The switchgear of a drilling machine sits in a closed cabinet behind a steel bulkhead. Design its floor, which also closes the gap down to the machine's sill and gives the doors a lower sealing face.

Datum: the bulkhead's lower rear edge, at the machine's middle.
- Bulkhead: 5 mm steel, to be joined along its full cabinet width without gaps.
- Cabinet sides: inner faces 860 mm either side, with rims out to 925 mm. They stand on the floor, are stitched to the bulkhead over their height of 1,020 mm, and bring up to 200 N each from the doors.
- Door frame plane: 375 mm behind the datum. The door seal, 16 mm wide, presses there from 13 to 29 mm below the datum.
- Sill: top face 130 mm below the datum.
- Cables from below, 255 mm behind the datum: an M25 gland 702 mm left and an M12 gland 440 mm left, seen from the front.
- Dust must stay out. 60 a year.

Floor, sealing face and gap cover meet along one edge, so a single bent sheet replaces three parts and leaves no joint there for dust. It is 2 mm DC01, laser cut, bent once, and powder coated after welding.

The floor runs 375 mm back from the bulkhead, then turns down 130 mm from its top face. The flange ends 2 mm above the sill. The door seal lies wholly on its flat part, as the bend's outer radius is only 4 mm. The sheet is 1,850 mm long, to end level with the side rims.

TIG stitches with sealant between them join it to the bulkhead. The cabinet sides stand on its ends and are stitched to it, again with sealant between the stitches. Nothing holds the floor up at the rear, and alone, as a 375 mm cantilever, it would sag about 27 mm under the doors' 400 N. The sides' own welds to the bulkhead carry the door weight, so the 2 mm sheet hardly bends.

Two holes, 25.5 and 12.5 mm, take the glands, held from above by their nuts.

CAD program (CadQuery, mm):

```python
"""Cabinet floor. The brief's datum lies at x = 0, y = 625, z = 880; y runs to the rear and z up."""

import cadquery as cq

REAR = 1000
SEAM = 2
APRON_TOP = 750
SHEET = 2
BULKHEAD_Y, BULKHEAD_LOW, BULKHEAD_T = 620, 880, 5
CABINET_X = 860
SIDE_RIM = 65

UNIT_Y = BULKHEAD_Y + BULKHEAD_T
GLANDS = {"Mains": ((-702, 880), 25), "Data": ((-440, 880), 12)}  # place, thread

top = BULKHEAD_LOW + SHEET
bend = 2 * SHEET  # Bends have an inside radius of SHEET

floor = (
    cq.Workplane("YZ")
    .moveTo(UNIT_Y, top)
    .lineTo(REAR - bend, top)
    .tangentArcPoint((REAR, top - bend), relative=False)
    .lineTo(REAR, APRON_TOP + SEAM)
    .lineTo(REAR - SHEET, APRON_TOP + SEAM)
    .lineTo(REAR - SHEET, top - bend)
    .tangentArcPoint((REAR - bend, top - SHEET), relative=False)
    .lineTo(UNIT_Y, top - SHEET)
    .close()
    .extrude(CABINET_X + SIDE_RIM, both=True)
)

for point, thread in GLANDS.values():
    floor = floor.cut(
        cq.Workplane("XY", origin=(0, 0, BULKHEAD_LOW))
        .pushPoints([point])
        .circle((thread + 0.5) / 2)
        .extrude(SHEET)
    )

result = floor
```
